This is the removable flat top of a tracked robot's hull, on which dealers bolt 40 kg of equipment, outdoors and under a hose. With x toward the tail and y from the middle, M5 rivet nuts with heads 12 mm across and 1.5 high stand on the hull's rim at x = -320, -107 and 107, y = ±170; at x = -360, y = 0; and at x = 320, y = 0 and ±170. A 2.2 mm foam gasket lies inside them. More such nuts sit in the side walls, which are 365 mm apart outside, at x = -329, -38 and 247, 11.5 mm below the rim. The front cover ends at x = -390; the rear cover starts at x = 348 and falls away at 41 degrees, with 25 mm skirts of its own in line with the deck's; the corner between them is mitred, half the angle on each. One hundred a year.

Spread over the top, 400 N on the 340 mm between the screw rows gives 400 x 340 / 8 = 17 N m. Over 680 mm of 3 mm sheet that is about 17 MPa, so 3 mm 5052 is ample and leaves metal for the dealer's holes. It is laser-cut, bent and powder-coated, with no tooling.

Both long edges turn down 25 mm. These skirts stiffen the sheet and lead water past the gasket. They clear the side nuts' heads by 0.6 mm a side, room for coating and bending scatter, which makes the deck 375 mm wide. It is 730 mm long and stops short of both covers. At the rear the skirts are cut back by 6.7 mm at their lower edge, to meet the sloping cover.

The sheet rests on the nuts' heads, so the foam beside them is squeezed to 1.5 mm. All sixteen holes are 6 mm for M5, and the edges are broken by 0.3 mm for the hands that lift it.

CAD program (CadQuery, mm):

```python
"""Deck. x and y are the hull's; z = 0 is the deck's top face, 4.5 above the hull's rim."""

from math import cos, radians, sin, tan
import cadquery as cq


def polar(start, length, angle):
    return (start[0] + length * cos(radians(angle)), start[1] + length * sin(radians(angle)))


EDGE_BREAK = 0.3  # on cut edges that a hand meets
SHEET, BEND_R = 3, 3
BEND = SHEET + BEND_R
HULL_W = 365
DECK_Z = 371
WALL_OUT = HULL_W / 2
SEAL_GAP = 1.5
NOSE = (-438, 342)
BROW_ANGLE = 30
TAIL_ANGLE = 41
BROW_L = (DECK_Z - NOSE[1]) / sin(radians(BROW_ANGLE))
BROW = polar(NOSE, BROW_L, BROW_ANGLE)
STERN = (346, DECK_Z)
SKIRT = 25
STERN_SEAM = 3.5
SKIRT_PLAY = 0.6  # a side, over the rivet nuts' heads: room for the powder coat and the scatter of both bends
SKIRT_OUT = WALL_OUT + SEAL_GAP + SKIRT_PLAY + SHEET
SCREW_Y, SKIRT_SCREW, COVER_HOLE = 170, 16, 6
FLANGE_SCREWS = [(x, y) for x in (-320, -107, 107) for y in (-SCREW_Y, SCREW_Y)]
FRONT_LIP_SCREWS, REAR_LIP_SCREWS = [(-360, 0)], [(320, y) for y in (-SCREW_Y, 0, SCREW_Y)]
DECK_SCREWS = FLANGE_SCREWS + FRONT_LIP_SCREWS + REAR_LIP_SCREWS
DECK_SIDE_SCREWS = [(x, -SKIRT_SCREW) for x in (-329, -38, 247)]  # the first is 6 further forward, so that its rivet nut clears the deck's

MITRE_TOP = BEND + 1
MITRE = (SKIRT - MITRE_TOP) * tan(radians(TAIL_ANGLE / 2))
END = STERN[0] - STERN_SEAM
DECK_L = END - BROW[0]


def deck_blank():
    """As cut, bent and drilled."""
    skirt_in = SKIRT_OUT - SHEET
    flat = SKIRT_OUT - BEND  # half the width between the bends
    deck = (
        cq.Workplane("YZ", origin=(BROW[0], 0, 0))
        .moveTo(-SKIRT_OUT, -SKIRT)
        .lineTo(-SKIRT_OUT, -BEND)
        .tangentArcPoint((-flat, 0), relative=False)
        .lineTo(flat, 0)
        .tangentArcPoint((SKIRT_OUT, -BEND), relative=False)
        .lineTo(SKIRT_OUT, -SKIRT)
        .lineTo(skirt_in, -SKIRT)
        .lineTo(skirt_in, -BEND)
        .tangentArcPoint((flat, -SHEET), relative=False)
        .lineTo(-flat, -SHEET)
        .tangentArcPoint((-skirt_in, -BEND), relative=False)
        .lineTo(-skirt_in, -SKIRT)
        .close()
        .extrude(DECK_L)
    )
    mitre = (
        cq.Workplane("XZ")
        .polyline([(END, -MITRE_TOP), (END - MITRE, -SKIRT), (END, -SKIRT)])
        .close()
        .extrude(HULL_W, both=True)
    )
    screws = cq.Workplane("XY").pushPoints(DECK_SCREWS).circle(COVER_HOLE / 2).extrude(-SHEET)
    side_screws = cq.Workplane("XZ").pushPoints(DECK_SIDE_SCREWS).circle(COVER_HOLE / 2).extrude(HULL_W, both=True)
    return deck.cut(mitre).cut(screws).cut(side_screws)


def brushed(blank):
    """The piece with the edges of its laser-cut outline, but not those of its round holes, broken on both faces: it is too large to tumble, and goes through the deburring brushes."""

    def on_outline(edge):
        # neither a hole's rim, nor an edge across the sheet, nor a bend line
        return not edge.IsClosed() and all(abs(edge.Length() - length) > 0.01 for length in (SHEET, DECK_L))

    return blank.edges().filter(on_outline).chamfer(EDGE_BREAK)


result = brushed(deck_blank())
```
